A potentiometer reads the angle of a steel output gear. Design the small coupling between them, 100,000 a year.

Datum: the mouth of a pocket in the gear's underside, on its axis, depth counted inward. The pocket is 5.0 mm across and 4.0 deep, with one flat 1.9 mm from the axis along its whole depth. The potentiometer's shaft is acetal, 3.0 mm across, and ends 1.7 mm inside the mouth. Its bush ends 5.0 mm short of the mouth, and from there the shaft stands free. It has a flat 0.8 mm from its axis, on the same side as the pocket's, along its last 3.0 mm.

The coupling stays in the gear. The shaft must slide in by hand, with about 10 N, and come out again at a gear change. There can be no rotary play, because it would show up as steering error. The shaft may stand 0.06 mm off the axis, and the gear floats 0.15 mm endways. The torque is only the potentiometer's own friction.

The coupling has to be tight in turning but soft sideways and free endways, so I separate the two jobs along its length. A solid head, 1 mm thick, sits at the pocket's bottom. It is 0.08 mm over the pocket's diameter and 0.04 over at the flat, so it presses in and can't turn.

The other 3 mm is two jaws, parted by a slit right across. They stand 0.15 mm clear of the pocket, so they can spring. One bears on the shaft's flat and the other on its round side, each with 0.04 mm of nip. That takes up rotary play, and the shaft can still slide as the gear floats.

The shaft may stand 0.06 mm off the axis, which is more than the nip, but it bends more easily than the jaws. Over the 6 mm from its bush to the jaws it gives 3 x 2800 x 4.0 / 6³ = 155 N/mm. Sliding at 10 N with a friction of 0.3 means 17 N on each jaw at 0.04 mm, so some 800 N/mm for the two. The shaft then stays about 0.01 mm from the jaws' middle, and both keep touching it.

Acetal suits the job: it springs and moulds this small. On an acetal shaft it's a poor pair for steady running, but here it slides only at assembly and by the gear's 0.15 mm of float. The jaws have a 0.2 mm lead-in for the shaft. The mould's core forms them, and the gate is in the middle of the head.

The model, in CadQuery:

```python
"""Drive insert. Only its head is pressed into the gear. Two springy jaws nip the potentiometer's shaft, which slides in with about 10 N."""

import math

import cadquery as cq

LEAD_IN = 0.3
CRUSH = 0.08
INSERT_D, INSERT_FLAT, INSERT_H = 5.0, 1.9, 4.0
JAW_L, JAW_ROOM, JAW_NIP, JAW_SLIT = 3.0, 0.15, 0.04, 1.5
POT_SHAFT = 3.0
POT_FLAT = 0.8


def flatted(d, flat, z=0):
    """A circle with one flat, that far from its centre toward +y."""
    x = math.sqrt((d / 2) ** 2 - flat**2)
    return (
        cq.Workplane("XY", origin=(0, 0, z))
        .moveTo(-x, flat)
        .threePointArc((0, -d / 2), (x, flat))
        .close()
    )


slit = cq.Workplane("XY").box(INSERT_D, JAW_SLIT, JAW_L, centered=(True, False, False))
shaft = flatted(POT_SHAFT, 0).extrude(JAW_L)

jaws = (
    flatted(INSERT_D - 2 * JAW_ROOM, INSERT_FLAT - JAW_ROOM)
    .extrude(JAW_L)
    .cut(slit.translate((0, POT_FLAT - JAW_NIP - JAW_SLIT, 0)))
    .cut(shaft.translate((0, JAW_NIP, 0)))
    .edges(cq.selectors.BoxSelector((-0.1, -POT_SHAFT / 2, -0.1), (0.1, POT_SHAFT / 2, 0.1)))
    .chamfer(0.2)  # lead-in on both jaws
)

head = (
    flatted(INSERT_D + CRUSH, INSERT_FLAT + CRUSH / 2, JAW_L)
    .extrude(INSERT_H - JAW_L)
    .faces(">Z")
    .edges()
    .chamfer(LEAD_IN)
)

result = head.union(jaws)
```
